Two lye separators stand side by side, 1,700 apart, and their levels must settle together. Each has an outlet at its lowest point, made for a pipe Ø114.3 that enters from below; take the height of the pipe's ends there as the datum. A pump draws 40 m³/h from both through a valve midway between them, whose weld end, Ø88.9, points up and ends 378 below the datum. The lye is 25 % potassium hydroxide at 80 °C, at 0.1 bar and its own head. We need 20 a year.

A single U-shaped pipe joins the two outlets and feeds the pump from its middle. So the pump draws on both vessels alike, and they stay joined when it stops.

Stainless 316 stands the hot lye. The size is 114.3 × 6, to suit the outlets: each leg carries 20 m³/h through a bore of 102, at 0.7 m/s, so little level is lost between the vessels.

The legs are 356 high, which puts the pipe's axis 22 above the valve's end, so that the end reaches inside. Two bends on a radius of 180 leave 1,340 of straight pipe between them. In the middle of that, a hole of 89.1 in the underside takes the valve's end for welding. Bending from one length avoids elbows and their four extra welds.

CAD program (FreeCAD, mm):

```python
"""Balance pipe."""

import math
import FreeCAD as App
import Part
from FreeCAD import Vector

Z = Vector(0, 0, 1)
WELD_GAP = 0.2  # a hole is so much wider than the pipe that is welded into it
DN80 = (88.9, 5, 140)
DN100 = (114.3, 6, 180)
AXIS_Y = 6600
SEP_X = 12750
SEP_SIDE = 850
SEP_D = 1400
SEP_Z0 = 2665
HEAD_RISE = 1 - math.sqrt(0.9 ** 2 - 0.4 ** 2)  # of a torispherical head, in diameters
SEP_BOTTOM = SEP_Z0 - HEAD_RISE * SEP_D
H2_Y, O2_Y = AXIS_Y + SEP_SIDE, AXIS_Y - SEP_SIDE
BALANCE_Z = 2060
BALANCE_PIPE = [(SEP_X, O2_Y, SEP_BOTTOM + 22), (SEP_X, O2_Y, BALANCE_Z), (SEP_X, H2_Y, BALANCE_Z), (SEP_X, H2_Y, SEP_BOTTOM + 22)]


def bore(shape, start, way, length, d):
    return shape.cut(Part.makeCylinder(d / 2, length, start, way))


def rod(points, d, radius):
    """A solid round bar through the points, bent to the radius at each corner."""
    pieces = []
    start = points[0]
    for before, corner, after in zip(points, points[1:], points[2:]):
        way = (corner - before).normalize()
        turn = (after - corner).normalize()
        angle = way.getAngle(turn)
        setback = radius * math.tan(angle / 2)
        bend = corner - way * setback
        pieces.append(Part.makeCylinder(d / 2, (bend - start).Length, start, way))

        axis = way.cross(turn).normalize()
        centre = bend + axis.cross(way) * radius
        disc = Part.Face(Part.Wire(Part.makeCircle(d / 2, bend, way)))
        pieces.append(disc.revolve(centre, axis, math.degrees(angle)))
        start = corner + turn * setback

    last = points[-1] - start
    pieces.append(Part.makeCylinder(d / 2, last.Length, start, last))
    return pieces[0].multiFuse(pieces[1:])


def pipe(route, size):
    """A bent pipe through the corners of its route; its origin is the route's first point."""
    d, wall, radius = size
    points = [Vector(*p) - Vector(*route[0]) for p in route]
    return rod(points, d, radius).cut(rod(points, d - 2 * wall, radius))


part = pipe(BALANCE_PIPE, DN100)
part = bore(part, Vector(0, SEP_SIDE, BALANCE_Z - BALANCE_PIPE[0][2]), -Z, DN100[0], DN80[0] + WELD_GAP)

result = part
Part.show(result)
```
